A radio-controlled boat carries a battery pack low in each hull. This holder keeps one pack in place, and the angler draws it out by hand for charging. Datum: the middle of the mounting face, which leans 40° aft with the pack.

- Pack: 20 x 38 x 68 mm, 105 g, standing on its small end and drawn out along its length. It rests on a 2 mm sponge pad.
- A hook-and-loop strap, 12 mm wide and 1.5 mm thick, goes round the pack lengthwise, up both broad faces, and must hold it if the boat turns over.
- Mounting: two bosses of 8 mm with M3 threads, 11 mm each side of the datum along the pack's 38 mm width. The space between the bosses is free.
- Room across the hull, along the pack's 20 mm side: 36 mm.
- Damp, with knocks in transport.
- 120 a year.

The pack must come straight out, so the tray is an open cup with 0.3 mm of play round it. Its walls are 1.6 mm thick and 40 mm high. They hold the lower half of the pack and leave the upper half free for the fingers.

The strap does the holding. It passes under the floor, in the 14 mm between the two bosses, and rises on both sides in channels 13 mm wide. They keep it in place when the pack is out, and widen the tray to 27.8 mm, inside the 36 mm available. Pulling on the strap loads the floor, not the walls.

The floor is 3.5 mm thick, so that two countersunk M3 screws lie below its surface. The sponge pad then keeps the cells off the screw heads. The rim has a 0.6 mm chamfer to lead the pack in.

It is printed in ABS with the floor on the bed. The strap's channels then stand upright and need no support.

The model, in FreeCAD:

```python
"""Battery tray. A cup for the pack. Its strap passes under the floor, and stands up in a channel on each side."""

import FreeCAD as App
import Part
from FreeCAD import Vector

PACK_T = 20
PACK_W = 38
PACK_PLAY = 0.3
CRADLE_T, CRADLE_WALL, CRADLE_H, CRADLE_SCREW_Y = 3.5, 1.6, 40, 11
STRAP_W = 12
STRAP_T = 1.5
STRAP_PLAY = 0.5
CLEAR = {2: 2.4, 2.5: 2.9, 3: 3.4, 4: 4.5}
SINK_D = 6.9


def centred_box(x, y, z, base=0):
    return Part.makeBox(x, y, z, Vector(-x / 2, -y / 2, base))


def rounded_box(x, y, z, radius):
    box = centred_box(x, y, z)
    return box.makeFillet(radius, [e for e in box.Edges if abs(e.CenterOfMass.z - z / 2) < 0.001])


half_w, half_l = PACK_T / 2 + PACK_PLAY, PACK_W / 2 + PACK_PLAY
span, slot = PACK_T + 2 * (STRAP_T + STRAP_PLAY + PACK_PLAY), STRAP_W + 2 * STRAP_PLAY

tray = rounded_box(2 * (half_w + CRADLE_WALL), 2 * (half_l + CRADLE_WALL), CRADLE_H, 2)
tray = tray.fuse(rounded_box(span + 2 * CRADLE_WALL, slot + 2 * CRADLE_WALL, CRADLE_H, CRADLE_WALL))
tray = tray.removeSplitter()
channels = centred_box(span, slot, CRADLE_H).cut(centred_box(PACK_T, slot, CRADLE_H))
tray = tray.cut(channels)
tray = tray.cut(centred_box(2 * half_w, 2 * half_l, CRADLE_H, CRADLE_T)).removeSplitter()

# the inner rim of the mouth
top = max(tray.Faces, key=lambda f: f.CenterOfMass.z)
rim = min(top.Wires, key=lambda w: w.BoundBox.DiagonalLength)
tray = tray.makeChamfer(0.6, rim.Edges)

hole_r, sink_r = CLEAR[3] / 2, SINK_D / 2
sink_depth = sink_r - hole_r  # 90 degree countersink
for k in (-1, 1):
    y = k * CRADLE_SCREW_Y
    tray = tray.cut(Part.makeCylinder(hole_r, CRADLE_T + 2, Vector(0, y, -1)))
    tray = tray.cut(Part.makeCone(hole_r, sink_r, sink_depth, Vector(0, y, CRADLE_T - sink_depth)))

result = tray
Part.show(result)
```
